A mower's satellite antenna sits under a dome on the deck. This part carries antenna, receiver and dome and keeps them dry. Datum: dome axis, deck pad z = 0.

- Deck: flat pad 101 across, 3 thick, with a 16.3 hole on the axis for the lead. Three 3.5 x 13 screws come from below on radius 37, at 90°, 210° and 330°.
- Foam gasket, 2 thick, wants squeezing to 1.3.
- Receiver board: 56 x 44, underside at z = 11.5, two 2.9 mm screws at x = ±24.
- Antenna's ground plane: 134 across, lying at z = 23.
- Dome: inner radius 73.2 at z = 25. Four 3.5 mm screws rise through this part on radius 60, at 45° to the axes. Their heads are out in the wet, each on a nylon sealing washer 9 across and 0.8 thick.
- O-ring 141 x 3.5 seals the dome.
- Sun, rain, hose. 60,000 a year.

The receiver fits under the ground plane, so the part is a cup with a wide flange. The cup is 98 mm across at its foot, inside the deck pad. The flange reaches a radius of 73 mm, just inside the dome.

On the flange an upstand of 70.5 mm radius carries the O-ring. The gap to the dome is about 2.7 mm, so the 3.5 mm cord is squeezed by 22%. The ground plane lies inside the upstand.

Under the cup an outer lip touches the deck and leaves 1.3 mm for the foam, so the screws can't crush it. A short spigot centres the part in the deck's hole, and the lead runs through it. Bosses inside take the deck screws and the receiver.

ASA stands up to sun. The mould parts under the flange, and its gate sits on a flat 0.6 mm deep, so the vestige stays clear of the dome.

The model, in CadQuery:

```python
"""Dome pedestal. Here the deck pad lies at z = 229.5, not at 0; the dome's axis is x = y = 0."""

from math import cos, radians, sin, tan
import cadquery as cq


def ring(radius, count, start=0):
    turns = [radians(start + 360 * k / count) for k in range(count)]
    return [(radius * cos(a), radius * sin(a)) for a in turns]


MID, SMALL = 3.5, 2.9
PILOT = {MID: 2.8, SMALL: 2.3}
CLEAR = {MID: 4}
BOSS = {MID: 7.5, SMALL: 6.2}
FOAM_SET = 1.3
GATE_FLAT = 0.6  # a flat so deep keeps a gate's vestige off the next piece
DOME_PAD_Z = 229.5
PEDESTAL_D = 98
PEDESTAL_TOP, PEDESTAL_RIM, DOME_SCREWS, PEDESTAL_SCREWS = 252.5, 73, ring(60, 4, 45), ring(37, 3, 90)
GNSS_Z = 241
GNSS_HOLES = [(24, 0), (-24, 0)]


def turned(points):
    """A profile (r, z) revolved about z."""
    return cq.Workplane("XZ").polyline(points).close().revolve(360, (0, 0, 0), (0, 1, 0))


def placed(body, spots):
    """A copy of the body at each spot."""
    solid = body.val()
    return cq.Workplane("XY").pushPoints(spots).eachpoint(lambda loc: solid.moved(loc))


def bosses(screw, spots, root, tip, draft=0.6):
    """Round posts, true to size at the tip, that thicken toward the root by the draft."""
    d = BOSS[screw]
    foot = d / 2 + abs(tip - root) * tan(radians(draft))
    return placed(turned([(0, root), (foot, root), (d / 2, tip), (0, tip)]), spots)


def pilots(screw, spots, mouth, end, lead=0.4, draft=0.6):
    """Holes from their mouth to their end, with a lead-in; they narrow inward by the draft."""
    d = PILOT[screw] + 0.1
    way = 1 if end > mouth else -1
    tip = d / 2 - abs(end - mouth) * tan(radians(draft))
    return placed(turned([(0, mouth), (d / 2 + lead, mouth), (d / 2, mouth + way * lead), (tip, end), (0, end)]), spots)


def holes(screw, spots, z0, z1):
    return cq.Workplane("XY", origin=(0, 0, z0)).pushPoints(spots).circle(CLEAR[screw] / 2).extrude(z1 - z0)


def has_radius(*radii):
    return lambda edge: any(abs(edge.radius() - radius) < 0.01 for radius in radii)


r, foot, top = PEDESTAL_D / 2, DOME_PAD_Z + FOAM_SET, PEDESTAL_TOP
profile = [(5, foot - 6), (8, foot - 6), (8.05, foot), (r - 3.1, foot), (r - 3, DOME_PAD_Z), (r, DOME_PAD_Z), (r + 1.5, top - 3), (PEDESTAL_RIM + 0.05, top - 3), (PEDESTAL_RIM, top), (70.5, top), (70.4, top + 6), (68, top + 6),
           (67.8, top), (r - 1.3, top), (r - 2.8, foot + 3), (5.2, foot + 3)]
pedestal = (
    turned(profile)
    .edges("%CIRCLE").filter(has_radius(r, r - 2.8)).fillet(1)
    .edges("%CIRCLE").filter(has_radius(r + 1.5, r - 1.3)).fillet(2)
)

# The gate's flat, true to size at the rim's underside, with a draft of 1 degree
flat, lean = PEDESTAL_RIM - GATE_FLAT, tan(radians(1))
gate = (
    cq.Workplane("XZ")
    .polyline([(flat + lean, top - 4), (flat + 10, top - 4), (flat + 10, top + 1), (flat - 4 * lean, top + 1)])
    .close()
    .extrude(20, both=True)
)

result = (
    pedestal
    .cut(gate)
    .union(bosses(MID, PEDESTAL_SCREWS, foot + 1, foot + 13.5))
    .union(bosses(SMALL, GNSS_HOLES, foot + 1, GNSS_Z))
    .cut(pilots(MID, PEDESTAL_SCREWS, foot, foot + 11))
    .cut(pilots(SMALL, GNSS_HOLES, GNSS_Z, foot + 1.6))
    .cut(holes(MID, DOME_SCREWS, top - 4, top + 1))
)
```
